A painted metal binocular housing needs a skin that gives wet or cold hands a grip. The housing has one section all along, 164 mm round, convex except for a hollow of 10 mm radius. The skin fills the space between the front cover's rim, which ends at z = 4 mm, and the rear cover at z = 64.5 mm; both covers stand 1.05 mm proud of the housing. Two hinge arms grow from the wall at z = 7.9 to 14.7 and 55.8 to 62.6 mm, covering 25 mm of the way round. From the arms' lower edge, 57 mm round the other way, is the middle of a strap lug, 9 mm wide, at z = 56.5 to 61.5 mm. 12,000 are needed a year.

Leather grips when damp and bends into the hollow, so a flat piece is cut with a steel-rule die and glued on. At 0.5 mm thick it stays below the covers' 1.05 mm step, which shields its edges from peeling. It is 60.3 mm wide, 0.1 mm short of each cover.

The seam, 0.2 mm open, runs 1.5 mm below the arms, on the side that faces the hinge. There the two cut-outs for the arms become plain corners taken off one end of the flat piece, and the leather can be wound on after the housing is complete. They clear the arms by 1.5 mm round the wall and about 0.4 mm along it. The cut-out for the lug opens to the rear edge for the same reason, and is about 1 mm wider than the lug on each side.

The model, in CadQuery:

```python
"""Left covering. Leather, glued round the housing between the covers' rims; its grain is left off"""

from math import acos, atan2, cos, degrees, radians, sin
import cadquery as cq

RIGHT, LEFT = 1, -1


def polar(r, angle):
    return cq.Vector(r * cos(radians(angle)), r * sin(radians(angle)))


def heading(v):
    return degrees(atan2(v.y, v.x))


OBJECTIVE = cq.Vector(32.5, -14.5)
PRISM_LEG, PRISM_ANGLE = 19.5, 55
TOP_LOBE = OBJECTIVE + polar(PRISM_LEG, PRISM_ANGLE)
OUTER_LOBE = TOP_LOBE + polar(PRISM_LEG, PRISM_ANGLE - 90)
HOLLOW = cq.Vector(56, -32.5)
LOBES = [(OBJECTIVE, 19), (HOLLOW, -10), (OUTER_LOBE, 13), (TOP_LOBE, 12.5)]  # one section all along
LENGTH = 67
RIM = 4
PLATE_T = 2.5
REAR = LENGTH - PLATE_T
SKIN = 0.5
LUG_Z = 59
LUG_T = 4
KNUCKLE_T = 2.5
WASHER_T = 0.6
ARM_T = 2 * KNUCKLE_T + WASHER_T
FRONT_ARM, REAR_ARM = 8.5, 62  # outer faces at the hinge; at the wall the arms are up to 0.6 mm thicker on each face
ARMS = [(FRONT_ARM, FRONT_ARM + ARM_T), (REAR_ARM - ARM_T, REAR_ARM)]


def handed(part, side):
    return part if side == RIGHT else part.mirror("YZ")


def run_normal(a, r, b, s):
    """The outward heading of the straight run between two circles."""
    return heading(b - a) - degrees(acos((r - s) / (b - a).Length))


def belt(circles, z, grow=0):
    """A belt laid anticlockwise round (centre, radius) circles, turning left on positive ones and right on negative ones."""
    circles, runs = [(c, r + grow) for c, r in circles], []
    for (a, r), (b, s) in zip(circles, circles[1:] + circles[:1]):
        normal = run_normal(a, r, b, s)
        runs.append((a + polar(r, normal), b + polar(s, normal)))
    line = cq.Workplane("XY", origin=(0, 0, z)).moveTo(runs[0][0].x, runs[0][0].y)
    for (_, end), (after, _) in zip(runs, runs[1:] + runs[:1]):
        line = line.lineTo(end.x, end.y).tangentArcPoint((after.x, after.y), relative=False)
    return line.close()


SEAM = OBJECTIVE + polar(LOBES[0][1], 184)
# each end of a notch is a point on the skin and the outward heading there
SEAM_END = (SEAM, heading(SEAM - OBJECTIVE))
ARM_END = (cq.Vector(28.5, 6), run_normal(*LOBES[3], *LOBES[0]))
LUG_START, LUG_END = cq.Vector(50.5, -24), cq.Vector(61.5, -22.5)
NOTCHES = [
    (ARM_END, SEAM_END, 0, ARMS[0][1] + 1),  # for the arms
    (ARM_END, SEAM_END, ARMS[1][0] - 1, LENGTH),
    ((LUG_START, heading(HOLLOW - LUG_START)), (LUG_END, heading(LUG_END - OUTER_LOBE)),
     LUG_Z - LUG_T, LENGTH),  # for the lug
]
COVERING_Z, COVERING_W, SEAM_GAP = RIM + 0.1, REAR - RIM - 0.2, 0.2
side = LEFT


def across(end, reach):
    point, normal = end
    p = point + polar(reach, normal)
    return p.x, p.y


wrap = belt(LOBES, COVERING_Z, SKIN).extrude(COVERING_W).cut(belt(LOBES, COVERING_Z).extrude(COVERING_W))

seam_plane = cq.Plane(origin=SEAM, xDir=SEAM - OBJECTIVE, normal=(0, 0, 1))
wrap = wrap.cut(cq.Workplane(seam_plane).rect(2, SEAM_GAP).extrude(LENGTH))

for start, end, z0, z1 in NOTCHES:
    notch = (
        cq.Workplane("XY", origin=(0, 0, z0))
        .polyline([across(start, -5), across(start, 8), across(end, 8), across(end, -5)])
        .close()
        .extrude(z1 - z0)
    )
    wrap = wrap.cut(notch)

result = handed(wrap, side)
```
